This piece is the outer wall of a belt guard: it goes over the top and down both ends of a two-pulley drive. A flat rim and a mesh are later welded to its two edges. The rim, on the motor side, is only a frame: that side stays open and needs a fence. The mesh ends 100 mm above the deck, where a hand can reach in to the belts, so the outer side needs a fence too. 200 a year.

Datum: the deck's top, the screw pulley's axis, and a plane 2 mm from the pulleys on the motor side ("out" is away from the motor).
- Screw pulley: 322 mm, centre 375 up.
- Motor pulley: 132 mm, centre 820 to the left and 260 up. It moves 35 mm toward the screw pulley and 40 away.
- Pulleys reach 84 mm out, the motor shaft 107.5.
- Deck: four 9 mm holes, 24 and 112 out, at 248 right and 1094 left. It ends 285 right, 1120 left and 142 out.

The belts' upper run moves toward the screw pulley, and people must see this from outside. Damp, dusty air.

One strip of 2 mm DC01, 136 mm wide, wraps the whole drive with five bends. The welded guard is painted, as bare DC01 would rust in damp air. The strip is laser-cut and folded from its ends inward, which suits 200 a year without tooling. The width leaves 28 mm past the end of the motor shaft.

The end walls stand 270 mm right and 1116 mm left, just inside the deck's edges. With the motor fully out, its pulley still clears the left wall by 188 mm. The top is 595 mm above the deck, 57 mm clear of the screw pulley, and then slopes down toward the smaller motor pulley.

At the bottom both ends turn inward as 50 mm tabs, with 9 mm holes over those in the deck. An arrow cut through the slope points toward the screw pulley and shows which way the belts run.

The model, in OpenSCAD:

```openscad
// Guard band. x runs out, y to the right and z up; z = 0 lies 200 mm below the deck's top.

$fn = 96;
eps = 0.01;

CLEAR_8 = 9;
DECK = 200;
GUARD_W = 136;
GUARD_T = 2;
GUARD_TAB = 50;
GUARD = [[270, DECK], [270, 795], [-270, 795], [-1116, 592], [-1116, DECK]];  // y, z
GUARD_BOLTS = [for (dx = [-44, 44], y = [GUARD[0][0] - 22, GUARD[4][0] + 22]) [GUARD_W / 2 + dx, y]];

// Sheet bent at an inside radius equal to its thickness
module band() {
    rotate([90, 0, 90])
        linear_extrude(GUARD_W)
            difference() {
                offset(r = 2 * GUARD_T) offset(delta = -2 * GUARD_T) polygon(GUARD);
                offset(r = GUARD_T) offset(delta = -2 * GUARD_T) polygon(GUARD);
            }
}

// Open the bottom between the two tabs
module gap() {
    translate([-eps, GUARD[4][0] + GUARD_TAB, DECK - GUARD_T])
        cube([GUARD_W + 2 * eps, GUARD[0][0] - GUARD[4][0] - 2 * GUARD_TAB, 3 * GUARD_T]);
}

module bolts() {
    for (p = GUARD_BOLTS)
        translate([p[0], p[1], DECK - eps])
            cylinder(d = CLEAR_8, h = GUARD_T + 2 * eps);
}

// The cut-out that shows which way the work turns
outline = [[-45, -3], [25, -3], [25, -9], [45, -1.5], [45, 1.5], [25, 9], [25, 3], [-45, 3]];
slope = GUARD[2] - GUARD[3];

module arrow() {
    translate([GUARD_W / 2, GUARD[2][0], GUARD[2][1]])
        rotate([atan2(slope[1], slope[0]), 0, 0])
            rotate([0, 0, 90])
                translate([-270, 0, -GUARD_T - eps])
                    linear_extrude(GUARD_T + 2 * eps)
                        polygon(outline);
}

difference() {
    band();
    gap();
    bolts();
    arrow();
}
```
